- Guides a sack's flank in a gripper's jaw and keeps the jaw's fingers pointing under the sack.
- Datum: the middle of the underside of a 30 mm square bar, 496 mm long.
- Seven 16 mm round rods pass down through the bar, 77 mm apart, the middle one at the datum. They bend inward, toward the sack, and run level with their axes 102 mm below the bar. Each is free to turn until clamped between an M16 nut under this part and a nylon locknut on top of the bar.
- Four M6 threads in the bar's underside, at ±38.5 and ±115.5 mm.
- Conveyor rollers, 40 mm across, stand midway between the rods at pick-up. Their tops lie 94 mm below the bar.
- Load: a swinging sack leans on it with 565 N.
- Fertiliser and cement dust; constant rubbing. 600 a year.

Sacks would soon rub paint away, and fertiliser would rust what lies under it, so the plate is 304, passivated. One sheet with one fold does both jobs, cut flat by laser.

The upper flange lies under the bar, held by four M6 screws and the rods' own nuts. The web hangs 24 mm inside the bar's middle, clear of the upright rods, and reaches 106 mm down. If the sack leans evenly on it, the fold sees 565 x 53 / 331 = 90 MPa in 2 mm sheet, well below yield.

At the lower edge seven notches, 16.4 mm wide, straddle the rods. With 0.2 mm at each side they aim every finger inward, but they can't hold it against its nuts. The tongue between notch and arch is only 5.3 mm wide at its narrowest. Pushed sideways by the rod with 435 N, it sees 435 x 6.7 / 13.9 = 210 MPa near its root and starts to yield. At 23 mm from the rod's axis that is 10 N m, and an M16 nut's thread can drag the rod round with more. So hold the finger by its tip while the locknut is run on, then hold the locknut with a second spanner and tighten the nut below.

The web ends 12 mm below the rollers' tops, so between the fingers it has six arches. They are 50 mm wide, which leaves 5 mm beside each roller, and 51 mm high.

CAD program (CadQuery, mm):

```python
"""Side plate."""

import cadquery as cq

BAR_SIDE = 30
BAR_LENGTH = 496
FINGERS = 7
FINGER_PITCH = 77
FINGER = 16
FINGER_DROP = 117
SIDE_SHEET, SIDE_IN, SIDE_DROP, ARCH, ARCH_TOP = 2, 24, 106, 25, 55
CLEAR = {3: 3.4, 4: 4.5, 5: 5.5, 6: 6.6, 8: 9, 10: 11, 12: 13.5, 16: 17.5, 20: 22}

FINGER_X = [FINGER_PITCH * (k - (FINGERS - 1) / 2) for k in range(FINGERS)]
FINGER_HOLE = FINGER + 0.5
ARCH_X = [x + FINGER_PITCH / 2 for x in FINGER_X[:-1]]
NOTCH_TOP = FINGER_DROP - BAR_SIDE / 2 - FINGER / 2 - 4

t, out = SIDE_SHEET, BAR_SIDE / 2
part = (
    cq.Workplane("YZ")
    .moveTo(out, 0)
    .lineTo(2 * t - SIDE_IN, 0)
    .tangentArcPoint((-SIDE_IN, -2 * t), relative=False)
    .lineTo(-SIDE_IN, -SIDE_DROP)
    .lineTo(t - SIDE_IN, -SIDE_DROP)
    .lineTo(t - SIDE_IN, -2 * t)
    .tangentArcPoint((2 * t - SIDE_IN, -t), relative=False)
    .lineTo(out, -t)
    .close()
    .extrude(BAR_LENGTH / 2, both=True)
)
part = (
    part.copyWorkplane(cq.Workplane("XZ"))
    .pushPoints([(x, -SIDE_DROP) for x in ARCH_X])
    .slot2D(2 * (SIDE_DROP - ARCH_TOP), 2 * ARCH, 90)
    .pushPoints([(x, -SIDE_DROP) for x in FINGER_X])
    .slot2D(2 * (SIDE_DROP - NOTCH_TOP), FINGER + 0.4, 90)  # keeps each finger pointing inward
    .cutBlind(2 * SIDE_IN)
)
part = (
    part.copyWorkplane(cq.Workplane("XY"))
    .pushPoints([(x, 0) for x in FINGER_X])
    .hole(FINGER_HOLE)
    .copyWorkplane(cq.Workplane("XY"))
    .pushPoints([(x, 0) for x in ARCH_X[1:-1]])
    .hole(CLEAR[6])
)

result = part
```
